An energy chain hangs down the face of a column, and its upper run must stay put. Two straps hold it there. Datums: the column's face, and the column's edge beside the chain.

- Column: two 13.5 mm holes for M12, one 35 mm above and one 35 mm below the strap's middle, 25 mm in from the edge. A 1.5 mm sheet covers the face from 47 mm inward.
- Chain: 116 mm wide and 50 mm thick, lying on that sheet, with its middle 125 mm from the edge. It has an M6 thread in the middle of its outer face, level with the strap's middle.
- Load: about 100 N down for each strap, from the chain, its cables and the moving loop.
- The chain must come off without unbolting the strap's neighbours. Outdoors.
- 80 a year.

The strap steps from the column's face up to the chain's outer face, so it is a Z bent from one strip of 3 mm S235. Its foot lies on the column's edge beside the cover sheet, and its top lies 51.5 mm above the face, flat on the chain. The riser stands 18.5 mm from the chain's side, which leaves room for the M12 heads on one side and for the chain on the other.

The load pulls down, across the strip's width, 100 mm from the bolts. That is 10 N m, or 143 N on each of two bolts 70 mm apart. So I make the strip 110 mm wide: it covers both bolts and is stiff in that direction. One M6 screw through a 6.6 mm hole holds the chain, and the top runs 30 mm past it. The strap is laser-cut, bent and zinc-plated.

CAD program (OpenSCAD, mm):

```openscad
// Chain strap, where it sits on the printer: the column's edge is at X = 2260 and its face at Y = 230. Z points up, from the strap's middle.

$fn = 96;

SIDE_X = 2110;  // middle of a track and of its column
CLEAR_M6 = 6.6;
CLEAR_M12 = 13.5;
COLUMN_WIDE = 460;
COLUMN_DEEP = 300;
PANEL_T = 1.5;
CHORD = 50;
CHORD_HOLE = 25;
STATION_BOLT = 35;
COLUMN_BACK = SIDE_X + COLUMN_DEEP / 2;
CHAIN_X = 2135;
CHAIN_H = 50;
STRAP_T = 3;
STRAP_W = 110;

t = STRAP_T;
foot = COLUMN_WIDE / 2 + t / 2;
top = COLUMN_WIDE / 2 + PANEL_T + CHAIN_H + t / 2;

function unit(v) = v / norm(v);
function left(v) = [-v[1], v[0]];

// Arc at the square corner p between directions a and b, w to the left of the middle line.
function bend(p, a, b, r, w) =
    let (turn = sign(a[0] * b[1] - a[1] * b[0]), steps = $fn / 4)
    [for (i = [0 : steps])
        let (s = 90 * i / steps)
        p + r * (b - a) + (r - turn * w) * (a * sin(s) - b * cos(s))];

// One side of the sheet, w to the left of its middle line.
function side(points, r, w) =
    let (n = len(points) - 1,
         dirs = [for (i = [0 : n - 1]) unit(points[i + 1] - points[i])])
    concat(
        [points[0] + w * left(dirs[0])],
        [for (i = [1 : n - 1]) each bend(points[i], dirs[i - 1], dirs[i], r, w)],
        [points[n] + w * left(dirs[n - 1])]
    );

// The section of a bent sheet along its middle line; the inner radius is one thickness.
module folded(t, points) {
    right_side = side(points, 1.5 * t, -t / 2);
    left_side = side(points, 1.5 * t, t / 2);
    polygon(concat(
        right_side,
        [for (i = [len(left_side) - 1 : -1 : 0]) left_side[i]]
    ));
}

// Holes along Y, from y0 to y1, at points in X and Z.
module bore(d, y0, y1, points) {
    for (p = points)
        translate([p[0], y1, p[1]])
            rotate([90, 0, 0])
                cylinder(d = d, h = y1 - y0);
}

difference() {
    translate([0, 0, -STRAP_W / 2])
        linear_extrude(STRAP_W)
            folded(t, [
                [COLUMN_BACK, foot],
                [COLUMN_BACK - CHORD + 3, foot],
                [COLUMN_BACK - CHORD + 3, top],
                [CHAIN_X - 30, top]
            ]);
    bore(CLEAR_M12, foot - t, foot + t,
         [for (end = [-1, 1]) [COLUMN_BACK - CHORD_HOLE, end * STATION_BOLT]]);
    bore(CLEAR_M6, top - t, top + t, [[CHAIN_X, 0]]);
}
```
